- Weatherproof wall round the servo motor of an outdoor actuator; a separate lid and front cover close it. 72 a year.
- Datum: the actuator's axis and the housing's foot; y towards the motor.
- Housing foot: 120 mm radius behind the axis, straight sides at ±120 mm, front at y = 398.5. Six M6 threads in its sides at y = 12, 136 and 260, 10 mm up. A 2.2 mm foam strip, 20 mm high, surrounds it.
- Contents: the motor's top is at 412 mm; its plugs reach y = 395, or 399 with the motor drawn fully out to tension the belt.
- The front must open wide enough to reach plugs and belt tension screws.
- The lid's foam presses on the top edge. Five weld-on toggle latches on the outside of the wall, two at each side and one at the back, pull it down.
- Heat: 210 W to shed at 30 K above the outside air, without openings. The lid adds about 0.1 m² of surface.
- Cables need a few clip points inside.
- Water jets, IP66.

With no fan or vents allowed, the wall is also the radiator. Its perimeter of about 1.44 m and height of 431 mm give 0.62 m². With the lid, at roughly 10 W/m²K, that sheds 7 W/K, or 210 W at 30 K.

I use 2.5 mm DC01 sheet, laser cut, rolled round the back and bent at the front corners. Its ends meet in the middle of the front, where a butt weld in each of the two bars joins them, ground flush outside for the cover's seal, inside for the housing's foam and on the top edge for the lid's. The latches are welded on too, and then the case is painted. The outside half-width is 124 mm, which leaves 1.5 mm round the housing and squeezes the foam by a third. The inner front is at 400 mm, 1 mm past the plugs at their furthest, and the top stands 19 mm above the motor.

The front opening is 184 × 391 mm. It leaves a 32 mm strip at each side for the cover's seal and twelve 9 mm holes for closed rivet nuts, and 20 mm bars above and below. Four more such holes take cable clips. Closed nuts keep water from following the screws in.

The model, in CadQuery:

```python
"""Motor case. The leg is the actuator: z runs up its axis from 100 mm below the housing's foot, so the foot is at z = 100."""

import math
import cadquery as cq


def sin(angle):
    return math.sin(math.radians(angle))


def cos(angle):
    return math.cos(math.radians(angle))


def both_sides(points):
    return [(side * x, y) for x, y in points for side in ((1, -1) if x else (1,))]


def radial(d, angle, z):
    """A place on a round of diameter d, its z pointing outward."""
    return cq.Plane(origin=(d / 2 * cos(angle), d / 2 * sin(angle), z), xDir=(0, 0, 1), normal=(cos(angle), sin(angle), 0))


def facing(point, way):
    return cq.Plane(origin=point, normal=way)


def d_outline(workplane, radius, front):
    """Round behind the leg's axis and square at the motor's end."""
    return (
        workplane.moveTo(radius, 0)
        .lineTo(radius, front)
        .lineTo(-radius, front)
        .lineTo(-radius, 0)
        .threePointArc((0, -radius), (radius, 0))
        .close()
    )


YOKE_H = 100
COVER_HOLE = 7
SKIRT_SCREWS, SKIRT_H = (12, 136, 260), 20

SHEET, BEND_R = 2.5, 2.5
CASE_R, CASE_FRONT, CASE_LOW, CASE_TOP, CASE_LIP, CASE_SILL = 124, 402.5, 100, 531, 92, 20  # outer half width, front, heights on the leg, half the front opening, the bars above and below it
PANEL_SCREWS = both_sides([(110, z) for z in (150, 213, 282, 358, 422, 486)])
CLIP_SCREWS = [radial(2 * CASE_R, a, 345) for a in (-50, -39)] + [facing((CASE_R, SKIRT_SCREWS[0], z), (1, 0, 0)) for z in (228, 280)]  # for cable clips inside, which aren't drawn
RIVET_HOLE = 9


def d_block(inset):
    return (
        d_outline(cq.Workplane("XY", origin=(0, 0, CASE_LOW)), CASE_R - inset, CASE_FRONT - inset)
        .extrude(CASE_TOP - CASE_LOW)
        .edges("|Z and >Y")
        .fillet(BEND_R + SHEET - inset)
    )


case = d_block(0).cut(d_block(SHEET))

# front opening
case = case.cut(
    cq.Workplane("XY", origin=(0, CASE_FRONT, CASE_LOW + CASE_SILL))
    .box(2 * CASE_LIP, 4 * SHEET, CASE_TOP - CASE_LOW - 2 * CASE_SILL, centered=(True, True, False))
)

# skirt screws, through both side walls
case = case.cut(
    cq.Workplane("YZ")
    .pushPoints([(y, YOKE_H + SKIRT_H / 2) for y in SKIRT_SCREWS])
    .circle(COVER_HOLE / 2)
    .extrude(CASE_R + 1, both=True)
)

# panel and clip rivets
case = case.cut(
    cq.Workplane("XZ", origin=(0, CASE_FRONT, 0))
    .pushPoints(PANEL_SCREWS)
    .circle(RIVET_HOLE / 2)
    .extrude(SHEET + 1)
)
for place in CLIP_SCREWS:
    case = case.cut(cq.Workplane(place).circle(RIVET_HOLE / 2).extrude(-(SHEET + 1)))

result = case
```
